- One of four upright arms on a face of an asteroid rover; together they form a 915 MHz dipole. Sixteen are needed a year.
- Datum: the point on a metal ledge where the mid-planes of this arm and its neighbour, 1 mm thick, meet at 90°. The two are soldered together there.
- Four metal clips hold the arm, 6.5, 22, 53.5 and 59.4 mm along. Each is 3.4 mm wide, solid up to 5.4 mm, with a 1.2 mm slot from there to 8.6 mm.
- The first clip earths the radiating strip; the other three must not touch it.
- At 2.6 mm along, a 0.3 mm wire passes through at height 6.6 mm: a ring through all four arms, which matches the dipole to its cable. At 8.6 mm the cable's 0.9 mm screen passes squarely through one arm, and its 0.3 mm core through one of the opposite pair. All are soldered.
- From 62.6 mm along, the rover's skin lies 4 mm above the ledge; solar cells begin at 66 mm. Up to 62.6 mm, the wall of the recess, 4 mm high and mostly metal, stands 0.3 mm from the arm's outer face.
- The rover's feet define the ground, 17.8 mm above the ledge.
- Vacuum, wide temperature swings, 40 g at launch.

A quarter wave at 915 MHz is 82 mm in air, and there are only 66 mm of length. So the radiating strip climbs the root, runs along the top and turns down at the nose. Along its plated holes that path is 8.8 + 58.7 + 4.4 = 72 mm; the laminate slows the wave and makes up part of the rest. What is still missing leaves the dipole capacitive, which the matching ring's inductance offsets. The nose can be trimmed after measuring, but that only raises the frequency; if it is already too high, a short wire soldered into the nose's last hole lowers it.

I make it as a routed circuit board, 1 mm FR4, because outline, strips and plated holes then come from one supplier. The arm reaches 17 mm above the ledge, 0.8 mm short of the ground plane.

Three windows leave a top rail 3.2 mm high for the radiating strip. Its lower edge is at 13.8 mm, 5.2 mm above the clips' jaws, so the outer clips can hold a separate lower strip. The nose comes closer: the edge of its last hole is 2 mm above the last clip's jaws, so the radiating copper must end just below that hole. The lower edge is notched to 5.4 mm at the clips, and stays at that height past 53.5 mm, which clears the skin by 1.4 mm. Holes of 0.8 mm every 5.4 mm join the two sides' copper.

CAD program (CadQuery, mm):

```python
"""Antenna arm. x and y count from the datum; z = 0 is one face, so the datum's mid-plane is z = 0.5."""

import cadquery as cq

ARM_T, ARM_START, ARM_L, ARM_H = 1, 0.6, 64.5, 17  # heights of arms and clips count from the metal ledge
ARM_FOOT, ARM_NOSE = 0.3, (60.5, 10.5)
ARM_SILL, ARM_SHOULDER, ARM_RAIL, ARM_CORNER_R = 7.5, 9.5, 13.8, 0.6  # the windows narrow between the shoulders that the clips stand against
ARM_WINDOWS = [(8, 20, ARM_SHOULDER), (8, 19.1, ARM_SILL), (24, 52, ARM_SHOULDER), (24.9, 50.6, ARM_SILL), (55, 58.2, ARM_SHOULDER)]  # from, to, and lower edge
ARM_HOLE_D, ARM_HOLE_PITCH, ARM_ROOT_U = 0.8, 5.4, 2.6
MATCH_Z, TAP_Z, TAP_HOLE_D = 6.6, 8.6, 1  # the holes for the matching ring, and for the cable's screen or core
ARM_TOP_HOLES = [(ARM_ROOT_U + k * ARM_HOLE_PITCH, 15.4) for k in range(11)] + [(ARM_ROOT_U, z) for z in (12.5, MATCH_Z)] + [(61.3, 11)]
ARM_LOW_HOLES = [(u, 5.6) for u in (11.5, 16.9, 26.8, 32.2, 37.6, 43, 48.4)]
CLIPS_AT = (6.5, 22, 53.5, 59.4)
CLIP_W = 3.4
CLIP_SEAT = 5.4


def arm_plate():
    """Carries a quarter wave of strip, up the root and along the top rail to an open nose: x along the arm, y up from the ledge."""
    plate = (
        cq.Workplane("XY")
        .polyline([(ARM_START, ARM_FOOT), (CLIPS_AT[-2], ARM_FOOT), (CLIPS_AT[-2], CLIP_SEAT), (ARM_L, CLIP_SEAT), (ARM_L, ARM_NOSE[1]), (ARM_NOSE[0], ARM_H), (ARM_START, ARM_H)])
        .close()
        .extrude(ARM_T)
        .pushPoints([(u, 0) for u in CLIPS_AT[:-1]])
        .rect(CLIP_W + 2 * ARM_CORNER_R, 2 * CLIP_SEAT)
        .cutBlind(ARM_T)
        .edges("|Z")
        .filter(lambda e: abs(e.Center().y - CLIP_SEAT) < 0.01 and e.Center().x < CLIPS_AT[-1])
        .fillet(ARM_CORNER_R)
    )
    for start, end, low in ARM_WINDOWS:
        window = (
            cq.Workplane("XY")
            .box(end - start, ARM_RAIL - low, ARM_T, centered=False)
            .edges("|Z")
            .fillet(ARM_CORNER_R)
            .translate((start, low, 0))
        )
        plate = plate.cut(window)
    return plate


result = (
    arm_plate()
    .pushPoints(ARM_TOP_HOLES + ARM_LOW_HOLES)
    .circle(ARM_HOLE_D / 2)
    .cutBlind(ARM_T)
    .pushPoints([(ARM_ROOT_U, TAP_Z)])
    .circle(TAP_HOLE_D / 2)
    .cutBlind(ARM_T)
)
```
